Twin caster wheels on an indoor robot run side by side on this fixed axle, each turning on its own. The axle passes through a 6.03 mm hole in the caster's 6.35 mm thick blade, where an M3 set screw holds it. Measured from the blade's middle, each plastic hub has a 6.2 mm bore that runs from 3.5 to 27 mm, and its tyre's centre is at 18.5 mm. The hubs must stay on without being pinched. The caster carries 248 N at worst, normally shared by both wheels. One robot has two casters, so 200 axles are needed a year.

Each wheel puts 124 N on the axle, 15.3 mm from the blade's face. On a 6 mm rod that is 124 × 15.3/21.2 = 90 MPa. If one wheel briefly took the whole load it would be 180 MPa, still below the yield of 303 stainless at about 240 MPa. Stainless also gives the plastic hubs a clean surface to run on.

The part is a plain 6 mm bar, cut and faced on the lathe. It has no shoulders, so it slides through the blade from either side.

Its length is 54.6 mm, which puts each end 0.3 mm beyond the hub. A washer screwed against the axle's end then holds the wheel on but leaves it free to turn. Each end has a #4-40 thread 7 mm deep for that screw. The holes stop 8.5 mm in, outside the highly bent part near the blade.

The model, in CadQuery:

```python
"""Caster axle, along z from one end at z = 0; the blade's middle is at z = 27.3."""

import cadquery as cq

UNC_4 = (2.85, 0.635)
EDGE = 0.3
SMALL_HOLE_L = 8.5
CASTER_AXLE_D = 6
CASTER_AXLE_L = 54.6


axle = (
    cq.Workplane("XY")
    .circle(CASTER_AXLE_D / 2)
    .extrude(CASTER_AXLE_L)
    .edges("%CIRCLE")
    .chamfer(EDGE)
    .faces("<Z")
    .workplane()
    .hole(UNC_4[0], SMALL_HOLE_L)
    .faces(">Z")
    .workplane()
    .hole(UNC_4[0], SMALL_HOLE_L)
)

result = axle
```
